Cameras on the nose of a robotic mower look out through this pane, which must stay clear and keep out rain and hose water. It closes an opening in the 2.5 mm front wall of a black plastic cup: widening from 96 mm at the bottom to 99 mm, with 11 mm lower corners and open at the top, where a cap covers everything more than 45 mm above the opening's lower edge. The wall leans forward by 9° and is curved in plan, to 300 mm radius in the middle and straight beyond y = ±31; measured from the middle of the lower edge, 15 mm stereo lenses look out at y = ±30, z = 9, and a depth camera with its emitter at y = 0 and 13, z = 29. Twigs will strike it, and we need 30,000 a year.

A pane in front of stereo cameras must not bend the picture unevenly. It is therefore one even 1.8 mm thick, with both faces following the cup's wall, and has no ribs, clips or screw holes in the view. Clear polycarbonate survives twigs and parcel knocks, and a polished mould gives it its optical faces. Left bare, though, it scratches and yellows outdoors and won't stay clear. It is therefore moulded in a UV-stabilised grade and has a hard coat on its outer face, as car headlamps have. The pane is bonded by that face, so the adhesive must be one that holds on the coat.

The pane sits behind the wall rather than in front, so a broad knock from outside meets the wall first. It reaches 2.5 mm past the opening at the sides and below, which makes the land for the adhesive, with a 0.1 mm gap to the wall. Its lower corners have 13.5 mm radius, to keep that land even round the opening's 11 mm corners.

It is 47.5 mm high, so its upper edge reaches the height of the cap's edge. The pane alone doesn't close the cup there: the cap's front stands about 7 mm ahead of the pane and is hollow behind, so without a seal hose water from below passes over the edge into the cup. The cap's designer is therefore asked for a strip of soft closed-cell foam, 10 mm thick and 8 mm wide, stuck inside the cap along the pane's whole upper edge; the space there is 7 to 9 mm high, so the closed cap squeezes the strip by 1 to 3 mm. Beside the pane the cup's own rim is open under the cap too, and water would go round the strip's ends. The foam must therefore run on round the whole rim, cut a little thicker than the space it fills. That space is about 2 to 6 mm high along the front and sides and 5 mm at the back, but 12 to 13 mm where the cup steps in toward its narrower rear, so there the foam must be about 15 mm thick. The open top of the cup also lets the pane slide in from above. The model below is the pane alone; the foam belongs to the cap.

The part in build123d (millimetres):

```python
"""Pod window. Curved pane, bonded behind the opening in the cup (the pod).

x forward, y left, z up; the origin is on the floor under the mower's front axle, so the opening's lower edge is at z = 208.
"""

import math
from build123d import *

def lean(degrees):
    return math.tan(math.radians(degrees))


POD = [(136, 0, 300), (129, 68, 14), (25, 68, 3), (21, 48, 3), (-22, 48, 14)]
POD_T = 2.5
VISOR_Z = 252
WINDOW_W = 98
WINDOW_Z = 208


def rounded(corners, radii):
    """A flat outline through corners (x, y, z), each rounded by its radius."""
    points = [Vector(*c) for c in corners]
    radii = radii if isinstance(radii, (list, tuple)) else [radii] * len(points)
    turns = []
    for k, (p, r) in enumerate(zip(points, radii)):
        back, ahead = (points[k - 1] - p).normalized(), (points[(k + 1) % len(points)] - p).normalized()
        half = math.radians(back.get_angle(ahead)) / 2
        turns.append((p + back * (r / math.tan(half)), p + (back + ahead).normalized() * (r / math.sin(half) - r), p + ahead * (r / math.tan(half))))
    edges = []
    for (a, m, b), r, following in zip(turns, radii, turns[1:] + turns[:1]):
        edges += [Edge.make_three_point_arc(a, m, b)] if r else []
        edges.append(Edge.make_line(b, following[0]))
    return Wire(edges)


def grown(plan, by):
    """The corners (x, y) of an anticlockwise outline, with every side moved outward."""
    points = [Vector(*p[:2]) for p in plan]
    normals = [(q - p).normalized().cross(Vector(0, 0, 1)) for p, q in zip(points, points[1:] + points[:1])]
    return [tuple(p + (m + n) * (by / (1 + m.dot(n))))[:2] for p, m, n in zip(points, normals[-1:] + normals, normals)]


def level(plan, z, grow=0, least=0.3):
    """An outline of corners (x, y, radius) at height z, grown all round; no radius shrinks below the least."""
    return rounded([(x, y, z) for x, y in grown(plan, grow)], [max(p[2] + grow, least) if p[2] else 0 for p in plan])


def whole(half):
    """An anticlockwise outline from its left half, which is listed from front to back."""
    return [*half, *((p[0], -p[1], *p[2:]) for p in half[::-1] if p[1])]


def stack(*outlines):
    return Solid.make_loft(list(outlines), ruled=True)


def pod_plan(z, grow=0, least=0.3):
    """The cup's outline at height z: its face leans out toward the cap."""
    drop = VISOR_Z - z
    return level([(x - drop * lean(8) * (x > 100), y, r) for x, y, r in whole(POD)], z, grow - drop * lean(1), least)


def pod_window(grow=0):
    side = WINDOW_W / 2 + grow
    outline = rounded([(110, -side + 1, WINDOW_Z - grow), (110, side - 1, WINDOW_Z - grow), (110, side + 1, 262), (110, -side - 1, 262)], [11 + grow, 11 + grow, 0, 0])
    return Solid.extrude(Face(outline), (40, 0, 0))


# Clear UV-stabilised polycarbonate, with a hard coat on the outer face; the adhesive holds on that coat
with BuildPart() as pane:
    add(stack(pod_plan(190, -POD_T - 0.1), pod_plan(253, -POD_T - 0.1)))
    add(stack(pod_plan(189, -POD_T - 1.9), pod_plan(254, -POD_T - 1.9)), mode=Mode.SUBTRACT)
    add(pod_window(2.5), mode=Mode.INTERSECT)

result = pane.part
```
